A tension spring tightens the belt round a coil winder's ring, and this post on the deck takes its pull and lets the operator set it. The spring's line runs level, 35.8 mm above the top of the 6.35 mm steel deck, and ends in an M5 stud that must slide lengthwise through the post; a knurled nut on the stud bears with a 12 mm neck on the side away from the spring, and a swinging arm passes overhead at 63 mm. At its tightest, with the stud drawn right up and the arm lifted to its stop to slacken the belt, the spring pulls 12 N + 15 mm × 2.8 N/mm = 54 N; the place is dry, and 200 posts are needed a year.

The pull acts 35.8 mm up, so the foot must resist tipping. A 12.7 mm bar standing flat on the deck does it with one M5 screw from below: 54 × 35.8/6.05 = 320 N in the screw, or 22.5 N/mm² on its 14.2 mm², where 6.05 is the foot's radius inside its chamfer. The thread is 11 deep.

The post is turned from bright bar in free-cutting steel and is 42.8 mm high, well under the arm.

A cross hole of 5.2 lets the M5 stud slide freely as the nut draws it. Round stock would give the nut only a line to bear on, so two flats, 11 across, are milled over the top 14 mm, centred on the hole; that height takes the whole 12 mm neck. The flats also let a spanner hold the post in line with the spring while its screw is tightened. It is blackened.

CAD program (CadQuery, mm):

```python
"""Belt spring post."""

import math
import cadquery as cq


def polar(length, angle, start=(0, 0)):
    return (start[0] + length * math.cos(math.radians(angle)), start[1] + length * math.sin(math.radians(angle)))


def heading(start, end):
    return math.degrees(math.atan2(end[1] - start[1], end[0] - start[0]))


def span(size, middle=0):
    return (middle - size / 2, middle + size / 2)


BRIGHT_13 = 12.7
EDGE = 0.3
PITCH = {3: 0.5, 4: 0.7, 5: 0.8, 6: 1, 8: 1.25, 10: 1.5}
SNUG = {4: 4.3, 5: 5.2, 6: 6.1}  # holes that a screw locates
CORE_HOLE = {3: 2.5, 4: 3.3, 5: 4.2, 6: 5, 8: 6.8, 10: 8.5}
POINT = 0.3  # height of a drill's point, in diameters
LOW_IDLER = (281, 74)
TENSION_ANGLE = -5
TENSION_EYE = (84, -31)
BELT_EYE = polar(math.hypot(*TENSION_EYE), heading((0, 0), TENSION_EYE) + TENSION_ANGLE, LOW_IDLER)
BELT_POST_FLATS = 11
BELT_POST_HEAD = 14


def blind_tap(d, depth, lead=0.2, pitches=2):
    """The core hole runs that many pitches past the tap."""
    pilot = CORE_HOLE[d]
    end = depth + pitches * PITCH[d]
    return (
        cq.Workplane("XZ")
        .polyline([
            (0, 0),
            (d / 2 + lead, 0),
            (d / 2, lead),
            (d / 2, depth),
            (pilot / 2, depth),
            (pilot / 2, end),
            (0, end + POINT * pilot),
        ])
        .close()
        .revolve(360, (0, 0, 0), (0, 1, 0))
    )


def make_belt_spring_post():
    head = span(BELT_POST_HEAD, BELT_EYE[1])
    post = cq.Workplane("XY").circle(BRIGHT_13 / 2).extrude(head[1]).faces("|Z").edges().chamfer(EDGE)
    spanner_flats = (
        cq.Workplane("XY", origin=(0, 0, head[0]))
        .pushPoints([(side * 0.75 * BELT_POST_FLATS, 0) for side in (-1, 1)])
        .rect(BELT_POST_FLATS / 2, 2 * BELT_POST_FLATS)
        .extrude(BELT_POST_HEAD)
    )
    cross_drill = cq.Workplane("YZ", origin=(0, 0, BELT_EYE[1])).circle(SNUG[5] / 2).extrude(BRIGHT_13, both=True)
    return post.cut(blind_tap(5, 11)).cut(spanner_flats).cut(cross_drill)


result = make_belt_spring_post()
```
